The middle spindle of a three-spindle drilling head turns one bit and drives the other two through a gear. Distances are from its nose end.

- Bit: M10 x 1.5 shank, 12 mm of thread.
- Seal, then needle bearing without inner ring, 16 mm bore, from 44.5 to 56.5 mm.
- Gear: 25 mm bore, 86 to 105 mm, with a recess 32 mm wide and 3 deep in its front; key 5 x 5 x 14.
- Ball bearing 25 x 47 x 12, from 105 to 117 mm, held by a DIN 471 circlip.
- Drive: a sliding hexagon, 11.7 mm across flats, enters from behind. Its tip stands 92 to 110 mm from the nose, its shoulder no nearer than 120.

Torque reaches 15 N m, thrust 400 N, speed 5,000 rpm. The user must be able to hold the spindle still to change bits; the front 30 mm can be reached from the side. Assembly slides the seal over the nose. 300 a year.

The needles run straight on the 16 mm shaft, so it has to be hard there: 16MnCr5, case-hardened behind the nose and ground. The bit's thread stays soft.

Thrust passes from a 30 mm shoulder, sunk in the gear's recess, through the gear to the ball bearing. Behind the shoulder the shaft is 25.01 mm, a light press for gear and bearing, up to the circlip groove at 117 mm. It ends at 120 mm, where the drive's shoulder at its nearest just meets it; the two turn together, so they don't rub.

The rear end has a broached socket, 12 mm across flats and 16 mm long. A wider room behind it, 29 mm deep in all, takes the broach's chips and the hexagon's tip.

For changing bits there is a 5 mm cross hole, 25 mm from the nose, for a bar. It is countersunk, as the seal's lip passes over it, and lies in line with the keyseat so that one set-up cuts both.

The part in CadQuery (millimetres):

```python
"""Centre spindle. Its nose end is at z = 0 and the rest lies below, at -z.

NOSE_Z and WHEEL_Z count from the housing's front face, 38 mm behind the nose end.
"""

import cadquery as cq
from math import cos, radians, tan

RUN = 0.06
BEARING_FIT = 0.01
EDGE = 0.5
RELIEF_W, RELIEF_DEEP = 2, 0.2  # run-out for the grinding wheel
ROOT_R = 0.5  # inside corners of reliefs, keyseat and socket
CENTRE_ANGLE = 60
PITCH, TAP_DRILL = {6: 1, 8: 1.25, 10: 1.5}, {6: 5, 8: 6.8, 10: 8.5}
DRIVE_BEARING_BORE = 25
SLEEVE_CLIP_GROOVE_D, SLEEVE_CLIP_GROOVE_W = 23.9, 1.3
DRIVE_KEY_W, DRIVE_KEY_L, DRIVE_KEY_IN_SHAFT = 5, 14, 3
HOUSING_L = 74
FLOOR = 57
COVER_SEAT_END = 5
CENTRE_GEAR_W = 8
REAR_WASHER_W = 1  # a thrust washer in the housing; here it only helps to place the gear
WHEEL_Z = REAR_WASHER_W - FLOOR
NOSE_D, NOSE_Z = 16, 38
BIT_THREAD, BIT_THREAD_L = 10, 16  # for boring bits with an M10 x 1.5 shank
SHOULDER_D, SHOULDER_L = 30, 3  # sunk in the centre gear
CENTRE_SHOULDER, CENTRE_L = NOSE_Z - WHEEL_Z - CENTRE_GEAR_W + SHOULDER_L, 120
DRIVE_KEY_AT = 97
TOMMY_D, TOMMY_DEEP, TOMMY_AT = 5, 8, 25  # a bar in the centre nose holds all three spindles to change a bit
TOMMY_MOUTH_D = 6.5  # countersunk, as the seal's lip passes over it
SLEEVE_GROOVE = NOSE_Z + HOUSING_L + COVER_SEAT_END
SOCKET_AF, SOCKET_L, SOCKET_DRILL = 12, 16, 12.3  # hexagon
CHIP_ROOM_D, SOCKET_DEEP = 14.4, 29  # the chip room also takes the drive hexagon's tip
RAMP_L = (CHIP_ROOM_D - SOCKET_DRILL) / 2 / tan(radians(CENTRE_ANGLE / 2))  # at both ends of the hexagon


def turned(*outline):
    """Revolves an outline of (diameter, z) about the z axis."""
    return (
        cq.Workplane("XZ")
        .polyline([(d / 2, z) for d, z in outline])
        .close()
        .revolve(360, (0, 0, 0), (0, 1, 0))
    )


def relief(d, z, way):
    """The undercut of a ground diameter, above (1) or below (-1) the shoulder at z."""
    section = (
        cq.Sketch()
        .push([(d / 2 - RELIEF_DEEP + RELIEF_W / 2, z + way * RELIEF_W / 2)])
        .rect(RELIEF_W, RELIEF_W)
        .reset()
        .vertices()
        .fillet(ROOT_R)
    )
    return cq.Workplane("XZ").placeSketch(section).revolve(360, (0, 0, 0), (0, 1, 0))


def drilled_depth(thread, length):
    return length + 1.6 * PITCH[thread]


def drill_point(d, angle=140):
    return d / 2 / tan(radians(angle / 2))


def tapped_hole(thread, length):
    """A blind thread down from the origin, with its tap drill."""
    drill, depth = TAP_DRILL[thread], drilled_depth(thread, length)
    return turned((0, 0), (thread, 0), (thread, -length), (drill, -length),
                  (drill, -depth), (0, -depth - drill_point(drill)))


seat_d, land_d = DRIVE_BEARING_BORE + BEARING_FIT, DRIVE_BEARING_BORE - RUN
neck, floor, end = SHOULDER_L - CENTRE_SHOULDER, SOCKET_DEEP - CENTRE_L, -CENTRE_L
clip_end = -SLEEVE_GROOVE - SLEEVE_CLIP_GROOVE_W

spindle = turned(
    (0, 0), (NOSE_D - 2 * EDGE, 0), (NOSE_D, -EDGE), (NOSE_D, neck),
    (SHOULDER_D, neck), (SHOULDER_D, -CENTRE_SHOULDER),
    (seat_d, -CENTRE_SHOULDER), (seat_d, -SLEEVE_GROOVE),
    (SLEEVE_CLIP_GROOVE_D, -SLEEVE_GROOVE), (SLEEVE_CLIP_GROOVE_D, clip_end),
    (land_d, clip_end), (land_d, end + EDGE), (land_d - 2 * EDGE, end), (0, end),
)
spindle = spindle.cut(relief(NOSE_D, neck, 1)).cut(relief(DRIVE_BEARING_BORE, -CENTRE_SHOULDER, -1))

chip_room = (
    turned((0, end), (CHIP_ROOM_D, end), (SOCKET_DRILL, end + RAMP_L), (SOCKET_DRILL, end + SOCKET_L),
           (CHIP_ROOM_D, end + SOCKET_L + RAMP_L), (CHIP_ROOM_D, floor), (0, floor))
    .faces(">Z")
    .edges()
    .fillet(ROOT_R)
)
socket = (
    cq.Workplane("XY", origin=(0, 0, end))
    .polygon(6, SOCKET_AF / cos(radians(30)))
    .extrude(SOCKET_L + RAMP_L)
    .edges("|Z")
    .fillet(ROOT_R)
)
spindle = spindle.cut(chip_room).cut(socket)
spindle = spindle.cut(tapped_hole(BIT_THREAD, BIT_THREAD_L))

tommy_hole = (
    turned((0, 0), (TOMMY_MOUTH_D, 0), (TOMMY_D, -(TOMMY_MOUTH_D - TOMMY_D) / 2),
           (TOMMY_D, -TOMMY_DEEP), (0, -TOMMY_DEEP - drill_point(TOMMY_D)))
    .rotate((0, 0, 0), (0, 1, 0), 90)
    .translate((NOSE_D / 2, 0, -TOMMY_AT))  # in line with the keyseat
)
spindle = spindle.cut(tommy_hole)

keyseat = (
    cq.Workplane("YZ", origin=(DRIVE_BEARING_BORE / 2 - DRIVE_KEY_IN_SHAFT, 0, -DRIVE_KEY_AT))
    .slot2D(DRIVE_KEY_L, DRIVE_KEY_W, 90)
    .extrude(DRIVE_KEY_W)
    .faces("<X")
    .edges()
    .fillet(ROOT_R)
)
spindle = spindle.cut(keyseat)

result = spindle
```
